- Carries a 16 kg door leaf on one barrel of a spring hinge and turns with it.
- Datum: the leaf's hinge edge and its middle plane. Three M5 threads lie behind a slot in that edge, on the middle plane, at 30 mm pitch.
- A hinge web, which the flange rests against when shut, lies 2 mm off the edge and has 12 mm holes opposite the screws.
- Barrel axis: upright, 20.2 mm beyond the edge and 37 mm from the middle plane. The stack, 96 mm high and 24 mm across, is centred on the middle thread.
- An 8 mm sleeve passes at the top, a 5.9 mm axle at the bottom. There a tongue 4 mm wide, from 7 mm out, points away from the leaf, 14° towards the middle plane, and must be kept from turning.
- A 3 mm radial pin near the top points at the leaf, 5° towards the middle plane, and pushes with up to 2 N·m.
- The jamb's corner (2 mm radius) is 6.4 mm beyond the edge, 19.05 mm from the middle plane. Keep clear.
- Load: 315 N along the axis. Yearly need: 2,400.

With 2 mm between leaf and web, the flange is a flat plate of 2 mm sheet, 86 mm high, with two ears folded over the barrel's ends.

Two neighbours squeeze the ears' roots. On one side the jamb's corner must pass, and the ear clears it by 1.4 mm. On the other the plate's edge ends at the pin's flank, so that the pin can push on it. That leaves a root only 14.2 mm wide, beside the axis. Where the ear turns into the plate, 19.2 mm out, 315 N gives a bending stress of 315 x 19.2 / (14.2 x 2² / 6) = 639 MPa. The load also acts 10.4 mm beside the root's middle and twists it, with a shear stress of 315 x 10.4 / (0.303 x 14.2 x 2²) = 190 MPa. Together that makes √(639² + 3 x 190²) = 719 MPa. C45 hardened after bending and tempered to about 40 HRC yields near 1,000 MPa and takes that; mild steel doesn't, nor does C45 in its usual quenched and tempered state, which yields at 490 MPa.

The top ear has an 8.25 mm hole for the sleeve. The bottom ear has 6.15 mm for the axle and an open notch, 4.3 mm wide, that keeps the tongue from turning. Three countersunk holes face the web, whose own holes give the screw heads room.

The model, in CadQuery:

```python
"""Leaf flange.

x = 0 is the middle of the hinge web, 3.2 mm beyond the leaf's edge; the leaf lies towards +x.
y = 0 is the leaf's middle plane, with the barrel towards +y; z = 0 is the middle screw.
"""

from math import acos, atan2, cos, degrees, hypot, isclose, radians, sin, tan
import cadquery as cq

GAP = 6.4  # at each leaf's head, foot and hinge edge
EDGE_R = 0.5
AXIS_X, AXIS_Y, BARREL = 17, 37, 24
PLATE_H, EAR_Z = 86, 48  # EAR_Z: inner face of an ear
SHEET = 2
BEND_R = 3
PLATE_END = 17
LEAF_ROOT = -17.5
PLATE_R = 1.5
SCREW_HEAD = 9.3
SCREW_PITCH = 30
SCREW_HOLE = 6.5
WEB = GAP - 2 * SHEET
NECK = 38
PLAY = 0.3
RUN = 0.25
AXLE = 5.9
SLEEVE = 8
PIN = 3
LEAF_PIN = 33
TONGUE = 4
TONGUE_FROM = 7
AXLE_HOLE = AXLE + RUN
SLEEVE_HOLE = SLEEVE + RUN
TONGUE_AT = 270 - NECK


def polar(r, angle):
    return r * cos(radians(angle)), r * sin(radians(angle))


def pin_edge(distance, angle):
    """Where the flank of a tension pin crosses a plate."""
    return distance * tan(radians(angle)) - PIN / 2 / cos(radians(angle))


LEAF_YOKE = (AXIS_X + WEB / 2, LEAF_ROOT, pin_edge(AXIS_X + GAP / 2, LEAF_PIN - NECK), TONGUE_AT - NECK)


def ear(distance, edge_a, edge_b, hole, z):
    """An ear from the end of its bend to the eye round the axle."""
    root = [(distance - BEND_R, y) for y in (edge_a, edge_b)]
    tangents = [polar(BARREL / 2, degrees(atan2(y, x) + s * acos(BARREL / 2 / hypot(x, y)))) for (x, y), s in zip(root, (-1, 1))]
    return (
        cq.Workplane("XY", origin=(0, 0, z))
        .polyline([tangents[0], *root, tangents[1]])
        .threePointArc((-BARREL / 2, 0), tangents[0])
        .close()
        .moveTo(0, 0)
        .circle(hole / 2)
        .extrude(SHEET)
    )


def tongue_notch(angle, z):
    return (
        cq.Workplane("XY")
        .box(BARREL / 2, TONGUE + PLAY, SHEET, centered=(True, True, False))
        .edges("|Z")
        .fillet(EDGE_R)
        .translate((TONGUE_FROM - PLAY + BARREL / 4, 0, z))
        .rotate((0, 0, 0), (0, 0, 1), angle)
    )


def yoke(distance, edge_a, edge_b, notch_at):
    """A strip with two ears bent over the ends of a barrel."""
    root, outer = distance - BEND_R, distance + SHEET
    bend_z, end_z = EAR_Z - BEND_R, EAR_Z + SHEET
    strip = (
        cq.Workplane("XZ", origin=(0, edge_b, 0))
        .moveTo(root, end_z)
        .radiusArc((outer, bend_z), BEND_R + SHEET)
        .lineTo(outer, -bend_z)
        .radiusArc((root, -end_z), BEND_R + SHEET)
        .lineTo(root, -EAR_Z)
        .radiusArc((distance, -bend_z), -BEND_R)
        .lineTo(distance, bend_z)
        .radiusArc((root, EAR_Z), -BEND_R)
        .close()
        .extrude(edge_b - edge_a)
    )
    top = ear(distance, edge_a, edge_b, SLEEVE_HOLE, EAR_Z)
    bottom = ear(distance, edge_a, edge_b, AXLE_HOLE, -end_z).cut(tongue_notch(notch_at, -end_z))
    return strip.union(top).union(bottom)


ears = yoke(*LEAF_YOKE).translate((-AXIS_X, AXIS_Y, 0))
flange = (
    cq.Workplane("XY")
    .box(SHEET, PLATE_END + AXIS_Y + LEAF_YOKE[2], PLATE_H, centered=(False, False, True))
    .translate((WEB / 2, -PLATE_END, 0))
    .union(ears)
)

# The plate's free corners, and the inside corners at the ears' necks.
flange = (
    flange.edges("|X")
    .filter(lambda e: isclose(abs(e.Center().z), PLATE_H / 2, abs_tol=1e-6))
    .fillet(PLATE_R)
)

# Three screws in a row on the face of a flange that looks at the web.
result = (
    flange.copyWorkplane(cq.Workplane("ZY", origin=(WEB / 2, 0, 0)))
    .rarray(SCREW_PITCH, 1, 3, 1)
    .cskHole(SCREW_HOLE, SCREW_HEAD, 90)
)
```
